Design the fixing between a gate's lifting frame and the gate's rim.

The rim is a horizontal tube of 33.7 mm that already has its paint. On top of it stands the end of a frame tube, also 33.7 mm, with a wall of 2.6 mm, square to the rim or leaning up to 7° along it. The frame tube has a cross hole for M8, square to the rim, 48 mm above the rim's axis. Upright bars of 21.3 mm are welded into the rim's underside; the nearest stands 36 mm along the rim from this hole. There are four such places on each gate, so 1,600 a year.

The air cylinder can pull one of these joints apart with up to 350 N. The frame goes on last, on the farm, with hand tools, and may have to come off again. A cow stands directly beneath, so nothing sharp may point at her. The air is wet and carries ammonia.

Welding would burn the paint, and the joint must come apart, so a strap goes under the rim and up both sides of the frame tube. As both tubes measure 33.7 mm, a plain U with parallel legs fits them without a step.

The blank is laser-cut from 2 mm S235, deburred all round, as its edges lie just over the cow, rolled to an inside radius of 16.85 mm and galvanised. It is 36 mm wide, which leaves 7 mm to the nearest bar under the rim. The legs run 65 mm past the rim's axis, which leaves 17 mm beyond the centres of the 9 mm holes at 48 mm. One M8 bolt closes both legs on the tube. Its head goes on the cow's side, and its lock nut on the far side. It is drawn up to only 4 N m beyond the lock nut's own drag, which clamps with 4 / (0.2 × 0.008) = 2,500 N. The usual 25 N m would give 16 kN, and the hollow tube is crushed at about 5 kN.

Strength is ample: 350 N over two legs, each 27 × 2 mm beside the hole, is 3 MPa. The ends of the legs have 12 mm corners.

CAD program (CadQuery, mm):

```python
"""Rim strap. Wraps the rim, which runs along X, and takes a lifting tube between its legs."""

import cadquery as cq

CLEAR = {4: 4.5, 5: 5.5, 6: 6.6, 8: 9, 12: 14}  # clearance holes by thread
RIM_D = 33.7
LIFT_BOLT = 48
STRAP_T, STRAP_W, STRAP_LEG = 2, 36, 65

r_in = RIM_D / 2
r_out = r_in + STRAP_T

strap = (
    cq.Workplane("YZ")
    .moveTo(-r_out, STRAP_LEG)
    .lineTo(-r_out, 0)
    .threePointArc((0, -r_out), (r_out, 0))
    .lineTo(r_out, STRAP_LEG)
    .lineTo(r_in, STRAP_LEG)
    .lineTo(r_in, 0)
    .threePointArc((0, -r_in), (-r_in, 0))
    .lineTo(-r_in, STRAP_LEG)
    .close()
    .extrude(STRAP_W / 2, both=True)
    .edges("|Y and >Z")
    .fillet(12)
)

bolt_hole = (
    cq.Workplane("XZ")
    .center(0, LIFT_BOLT)
    .circle(CLEAR[8] / 2)
    .extrude(RIM_D, both=True)
)

result = strap.cut(bolt_hole)
```
